- A depth camera looks out through a dark acrylic window. Light from its emitter must not bounce off the window into its lens, and dust must stay out.
- The camera's flat nose is 27 × 15 mm with 7 mm corners, and faces the window 2 mm away.
- Lens (8 mm round) and emitter (6 mm square) sit 6 mm either side of the nose's centre. Both stand 1 mm proud of the nose.
- The window is glued to a thin shell that can be knocked, while the camera stands on a separate bracket, so the gap varies a little.
- The window goes on with the shell, after the camera is in place.
- 3,000 a year.

The gap isn't constant, so a rigid baffle would either leave a slit or press on the window. Black foam 3 mm thick, squeezed to 2 mm, follows the movement and stays tight. Its outline is the nose's own, so it can be bonded on by eye.

Each eye gets its own 9 mm hole. That clears the 8 mm lens by 0.5 mm all round, and just passes the emitter's corners, which are 8.5 mm across. With the centres 12 mm apart, a web 3 mm wide remains between the holes; this is what blocks the reflected light. The border round the holes is also 3 mm at its narrowest, so no edge is too flimsy to handle. A steel-rule die cuts outline and holes in one stroke.

The model, in FreeCAD:

```python
"""Camera gasket. Black foam, squeezed between camera and window. Its web keeps what the window mirrors of the emitter's light out of the lens."""

import FreeCAD as App
import Part
from FreeCAD import Vector

CAMERA_NOSE = (27, 15, 7)  # width, height, corner radius
GASKET_T = 3
GASKET_HOLE = 9
LENS_X = 6  # the lens on one side, the emitter on the other

width, height, radius = CAMERA_NOSE
part = Part.makeBox(width, height, GASKET_T, Vector(-width / 2, -height / 2, 0))
corners = [e for e in part.Edges if abs(e.CenterOfMass.z - GASKET_T / 2) < 1e-6]
part = part.makeFillet(radius, corners)

for x in (-LENS_X, LENS_X):
    part = part.cut(Part.makeCylinder(GASKET_HOLE / 2, GASKET_T + 2, Vector(x, 0, -1)))

result = part
Part.show(result)
```
